- Fixed pivot for one swinging link, overhung from the side wall of a small aluminium frame.
- Datum: the wall's outer face. The wall is 4 mm thick with a reamed 6 mm hole.
- The link is 3 mm thick, lies from 6 to 9 mm inside the datum, and has a 4 mm bore. It swings about 35 degrees.
- Link load: 456 N across the pin, pulsating with each step, plus an estimated 0.55 N m of twist from the link.
- The link must stay on the pin and come off for repair.
- Greased; sweat nearby. 120 a year.

Because the pin is overhung, bending decides its shape. It is stepped: 6 mm thick through the wall and on to 5.9 mm, just short of the link, then 3.96 mm where the link runs. The thin part is therefore loaded only 1.6 mm from its step. That gives 456 x 1.6 = 730 N mm, with the twist about 1,280 N mm, on a section of 6.1 mm3: some 210 MPa. A 4 mm pin all the way to the wall would have more than twice that lever.

The steel is 420 stainless, turned, hardened and ground: hard enough for a swinging joint, and more resistant to sweat than plain carbon steel. The thick part is 0.015 mm over its hole, so it presses in and does not turn. A 7.5 mm head stops it at the wall's outer face. At the free end a 2.3 mm groove takes an E-clip that keeps the link on. The head has a 1.5 mm centre hole.

The model, in build123d:

```python
"""Pivot pin."""

from build123d import *

LINK_T = 3
HEAD_W = 48
PIN_D = 3
PIN_RUN = 2.96
PIN_HEAD = 5
PIN_HEAD_T = 1.2
TRUNNION_RUN = 3.96
PIVOT_SEAT = 6
SEAT_PRESS = 0.015
SEAT_RIM = 0.75
PIVOT_CENTRE = 1.5
CLIP_GROOVE = 2.3
CLIP_SLOT = 0.65
CLIP_LAND = 1.6
END_PLAY = 0.1
LINK_GAP = 2
LONG_X = 10
SHORT_X = LONG_X + LINK_T + LINK_GAP
LEAD_IN = 0.3


def aim(at, z, x=None):
    """The place at a point, with its z axis (and x axis) along the given directions."""
    return Location(Plane(origin=at, x_dir=x, z_dir=z))


def half_section(*points):
    """A sketch of (radius, z) points, to be revolved about z."""
    with BuildSketch(Plane.XZ) as sketch:
        Polygon(*dict.fromkeys(points), align=None)
    return sketch.sketch


def bore(at, along, d, depth, lead=0.0, far_lead=0.0, point=False):
    """The room of a hole from its mouth, with lead-in chamfers or a drill's point."""
    r = d / 2
    outline = [(0, 0), (r + lead, 0), (r, lead), (r, depth - far_lead), (r + far_lead, depth), (0, depth + 0.3 * d * point)]
    return aim(at, along) * Solid.revolve(Face(Wire.make_polygon([(x, 0, z) for x, z in dict.fromkeys(outline)])), 360, Axis.Z)


def hole(*sizes, **more):
    add(bore(*sizes, **more), mode=Mode.SUBTRACT)


def pin_head(shank, head=PIN_HEAD):
    """Radius and z of a pin's head, which bears at z = 0."""
    return [(shank / 2, 0), (head / 2, 0), (head / 2, PIN_HEAD_T - LEAD_IN), (head / 2 - LEAD_IN, PIN_HEAD_T)]


PIVOT_GRIP = HEAD_W / 2 - SHORT_X + END_PLAY


def clip_pin_outline(grip, seat=None, journal=PIN_RUN):
    """A headed pin from its tip; with a seat, it is that thick and tight up to the link that runs on its end."""
    run, end, step = journal / 2, -grip - CLIP_LAND, LINK_T + 2 * END_PLAY - grip
    tip = [(run - LEAD_IN, end), (run, end + LEAD_IN)]
    if not seat:
        return [*tip, *pin_head(journal)]
    r = (seat + SEAT_PRESS) / 2
    return [*tip, (run, step), (r - LEAD_IN, step), (r, step + LEAD_IN), *pin_head(2 * r, seat + 2 * SEAT_RIM)]


def clip_pin(grip, seat=None, journal=PIN_RUN):
    with BuildPart() as part:
        revolve(half_section((0, -grip - CLIP_LAND), *clip_pin_outline(grip, seat, journal), (0, PIN_HEAD_T)), Axis.Z)
        revolve(half_section((CLIP_GROOVE / 2, -grip), (PIN_D, -grip), (PIN_D, -grip - CLIP_SLOT), (CLIP_GROOVE / 2, -grip - CLIP_SLOT)), Axis.Z, mode=Mode.SUBTRACT)
    return part.part


with BuildPart() as part:
    add(clip_pin(PIVOT_GRIP, PIVOT_SEAT, TRUNNION_RUN))
    hole((0, 0, PIN_HEAD_T), (0, 0, -1), PIVOT_CENTRE, PIN_HEAD_T, point=True)  # centre hole

result = part.part
```
